This is the back half of a 1.35 kg wall clock, which hangs by it on one 4 mm screw and must bear 60 N there; 30,000 are needed a year. Measured from the hands' axis at the wall, with z toward the room and 12 o'clock at +y, it carries a gear plate of 169.2 mm radius at z = 30 on six 2.9 mm screws at radius 166, every 60° from +x, which run on through its 2 mm into bosses of the front case, and ties posts ending at z = 19 at (-38, 0) and (51, 0); the front case starts at z = 40 with a lip of 169 mm radius reaching back to z = 37.5. Without tools the user must reach a movement (x and y ±28, back at z = 14) and a gear drive (x -15.5 to 40.5, y -114 to -42, back at z = 6), and a stem at 12 o'clock, z = 29.5, needs a seat of 172 mm radius for one 2.9 mm screw and two 3 mm pegs 13 mm apart.

The piece is a wide, shallow drum with many screw seats, so I mould it in ABS with a 2.3 mm wall. A keyhole with a 10 mm entry and a 4.5 mm slot sits at y = 135, far above the heavy drives. Bearing stress there is 60 / (4 × 2.3) = 6.5 MPa, of about 40.

One 71 × 154 mm opening serves both units and leaves 14 mm beside the movement for a finger. A 15.7 mm high frame stiffens its edge.

The screw pillars are hollow from behind with 3.3 mm floors, so the heads sit deep and 13 mm screws do for all eight. Radial ribs 4 mm high stiffen the back between pillars and opening. Under the stem the drum is thickened to 3.3 mm; a slide in the mould forms the three holes there.

CAD program (CadQuery, mm):

```python
"""Rear case."""

from math import cos, radians, sin, tan
import cadquery as cq


def polar(r, angle, about=(0, 0)):
    return about[0] + r * cos(radians(angle)), about[1] + r * sin(radians(angle))


CASE_R = 175
WALL = 2.3
DRAFT = 0.75
CLEAR_D = 3.6
BOSS_D = 6.5
BACK_R = 160  # flat of the dished back
RIM_BACK, RIM_FRONT = 9, 15
DRUM_R, DRUM_FRONT = 172, 39.6
CASE_SCREWS = [polar(166, angle) for angle in range(0, 360, 60)]
PILLAR_D, PILLAR_FLOOR = 9.6, 3.3
TIE_SCREWS, TIE_Z = [(-38, 0), (51, 0)], 19  # hold the gear plate to the back on both sides of the movement
HATCH_AT, HATCH_W, HATCH_L, HATCH_H = (6.5, -48), 71, 154, 15.7  # opening to movement and motor, with a finger's room at one end of each cell
KEYHOLE_Y, KEYHOLE_D, KEYHOLE_SLOT, KEYHOLE_RISE = 135, 10, 4.5, 11  # for a 4 mm wall screw
RIB_T, RIB_H = 1.3, 4
PLATE_BACK = 30
STEM_Z = 29.5
SEAT_W, SEAT_T = 24, 3.3  # the drum is thickened under the stem
SEAT_Y = DRUM_R - SEAT_T - (STEM_Z - 1) * tan(radians(DRAFT))
PEG_X, PEG_D = 6.5, 3  # two pegs keep the stem from turning


def lean(height):
    return abs(height) * tan(radians(DRAFT))


def turned(*outline, rounded=0):
    """A round body from its (r, z) outline."""
    profile = cq.Sketch().polygon([*outline, outline[0]])
    if rounded:
        profile = profile.vertices("not <X").fillet(rounded)
    return cq.Workplane("XZ").placeSketch(profile).revolve(360, (0, 0, 0), (0, 1, 0))


def post(d, root, tip):
    """A round boss or core, d across at its root, drafted toward its tip."""
    return turned((0, root), (d / 2, root), (d / 2 - lean(tip - root), tip), (0, tip))


def pad(length, width, corner, root, tip):
    """A rectangular boss or core, drafted likewise."""
    profile = cq.Sketch().rect(length, width).vertices().fillet(corner)
    return cq.Workplane(origin=(0, 0, root)).placeSketch(profile).extrude(tip - root, taper=DRAFT)


def at_each(places, body):
    """Copies of a body at the places on a workplane's stack."""
    shape = body.val()
    return places.eachpoint(lambda place: shape.moved(place))


bore = DRUM_R - WALL
pillars = ((CASE_SCREWS, PLATE_BACK), (TIE_SCREWS, TIE_Z))

# pillars for the screws, their ribs, and the stem's seat
inside = pad(SEAT_W, 6, 1, 1, DRUM_FRONT - 3).translate((0, SEAT_Y + 3, 0))
for screws, top in pillars:
    inside = inside.union(at_each(cq.Workplane().pushPoints(screws), post(PILLAR_D + 2 * lean(top), 0, top)))
inside = inside.union(
    at_each(cq.Workplane().polarArray(91, 0, 360, len(CASE_SCREWS)), pad(142, RIB_T + 0.1, 0.3, 1, WALL + RIB_H))
)
inside = inside.intersect(
    turned((0, 1), (BACK_R - 0.5, 1), (DRUM_R - 1, RIM_FRONT - 1), (DRUM_R - 1, DRUM_FRONT), (0, DRUM_FRONT))
)

case = turned(
    (0, 0), (BACK_R, 0), (DRUM_R - 1, RIM_FRONT - WALL), (CASE_R - 2.2, RIM_FRONT - WALL), (CASE_R - 2.1, RIM_BACK),
    (CASE_R - 0.1, RIM_BACK), (CASE_R, RIM_FRONT), (DRUM_R + 0.2, RIM_FRONT), (DRUM_R - 0.1, DRUM_FRONT),
    (bore + 0.2, DRUM_FRONT), (bore - 0.1, RIM_FRONT - 0.5), (BACK_R - 1.1, WALL), (0, WALL), rounded=0.6,
).union(inside)

for screws, top in pillars:
    places = cq.Workplane().pushPoints(screws)
    case = case.cut(at_each(places, post(BOSS_D + 2 * lean(top - PILLAR_FLOOR) + 0.3, 0, top - PILLAR_FLOOR)))
    case = case.cut(at_each(places, post(CLEAR_D + 0.1, top - PILLAR_FLOOR, top)))

# hatch
case = case.union(pad(HATCH_W + 4.4, HATCH_L + 4.4, 5, 0, HATCH_H).translate((*HATCH_AT, 0)))
case = case.cut(pad(HATCH_W + 0.4, HATCH_L + 0.4, 3, 0, HATCH_H).translate((*HATCH_AT, 0)))

# keyhole
keyhole = (
    cq.Workplane(origin=(0, KEYHOLE_Y, 0))
    .circle(KEYHOLE_D / 2)
    .extrude(WALL)
    .center(0, KEYHOLE_RISE / 2)
    .slot2D(KEYHOLE_RISE + KEYHOLE_SLOT, KEYHOLE_SLOT, 90)
    .extrude(WALL)
)
case = case.cut(keyhole)

# holes for the stem's screw and pegs
stem_holes = (
    cq.Workplane("XZ", origin=(0, DRUM_R, 0))
    .pushPoints([(0, STEM_Z)])
    .circle(CLEAR_D / 2)
    .pushPoints([(-PEG_X, STEM_Z), (PEG_X, STEM_Z)])
    .circle(PEG_D / 2 + 0.1)
    .extrude(SEAT_T + 1, both=True)
)
case = case.cut(stem_holes)

result = case
```
